Each lift motor of a drone sits on a flat plate above a carbon boom tube. Two of these pieces hold the plate to the tube.

- Datum: the tube's axis. The tube is 22 mm outside and stays in the piece for good.
- The plate's underside is 13 mm from the axis, with screw holes for M3 at ±13.5 mm.
- All cross-holes in the tube are level and take 3 x 32 mm pins. The plate must lean 4° to one side: one way on the left boom, the other way on the right. One piece should serve both.
- The two stand 44 and 126 mm from the motor's axis. At 115 N of thrust the nearer one is pulled up with 177 N and the farther pushed down with 62 N.
- Rotor torque of 4 N m adds about 49 N sideways on each.
- 480 a year.

The lean is built into the pin hole. It is reamed at 4° to the top face, so a level pin through the tube sets the plate's angle without a gauge. Turned end for end, the same piece leans the other way, and one drawing covers all eight in an aircraft.

The block is 34 mm wide, 26 mm high and 12 mm along the tube, milled from 6061-T6. The 22.1 mm bore leaves 6 mm at each side, enough for M3 threads 9 mm deep beside the tube. Each screw of the nearer piece sees about 88 N. Above and below the bore 1.95 mm remains.

Both mouths of the bore are chamfered for sliding along the tube, and the lower corners are rounded to 9 mm. At 480 a year, two milling set-ups and a drill jig suit the quantity. The finish is anodised.

CAD program (build123d, mm):

```python
"""Tube clamp. Pinned and bonded on the boom tube, whose axis is its z; the pin's slant gives the drive its cant, and it is turned end for end for the other hand."""

from build123d import *

SIDES = (1, -1)  # the piece's two sides, and its two ends
M3_DEPTH = 9
SEAT_PLAY = 0.1
LEAD_IN = 0.5
TUBE_D = 22
TUBE_PIN = (3, 32)
CANT = 4  # each lift drive leans inboard, so that its side force adds to its torque in yaw
CLAMP_SIZE = (34, 12, 26)
CLAMP_SCREW_X = 13.5


def boss(place, d, z0, z1, mode=Mode.ADD):
    """A cylinder along the z axis of a place."""
    with Locations(place * Pos(0, 0, (z0 + z1) / 2)):
        Cylinder(d / 2, abs(z1 - z0), mode=mode)


def bore(place, d, z0, z1):
    boss(place, d, z0, z1, Mode.SUBTRACT)


def lead_in(place, d):
    """The chamfer at the mouth of a bore; the place's z points out of it."""
    with Locations(place * Pos(0, 0, -LEAD_IN)):
        Cone(d / 2 - LEAD_IN, d / 2 + LEAD_IN, 2 * LEAD_IN, mode=Mode.SUBTRACT)


def toward(way, x=0, y=0, z=0):
    """A place whose z axis points that way."""
    return Pos(x, y, z) * {"+X": Location(Plane.YZ), "-X": Rot(0, 0, 180) * Location(Plane.YZ), "+Y": Rot(-90, 0, 0), "-Y": Rot(90, 0, 0), "+Z": Pos(), "-Z": Rot(0, 180, 0)}[way]


CLAMP_PIN_AT = Rot(0, 0, -CANT) * toward("+X")

wide, long, high = CLAMP_SIZE
with BuildPart() as clamp:
    with BuildSketch() as outline:
        Rectangle(wide, high)
        fillet(outline.vertices().group_by(Axis.Y)[0], 9)
        fillet(outline.vertices().group_by(Axis.Y)[-1], 1.5)
        Circle((TUBE_D + SEAT_PLAY) / 2, mode=Mode.SUBTRACT)
    extrude(amount=long / 2, both=True)
    for way, end in zip(("+Z", "-Z"), SIDES):
        lead_in(toward(way, z=end * long / 2), TUBE_D + SEAT_PLAY)
    with Locations([toward("+Y", side * CLAMP_SCREW_X, high / 2) for side in SIDES]):
        Hole(3 / 2, M3_DEPTH)
    bore(CLAMP_PIN_AT, TUBE_PIN[0], -wide, wide)

result = clamp.part
```
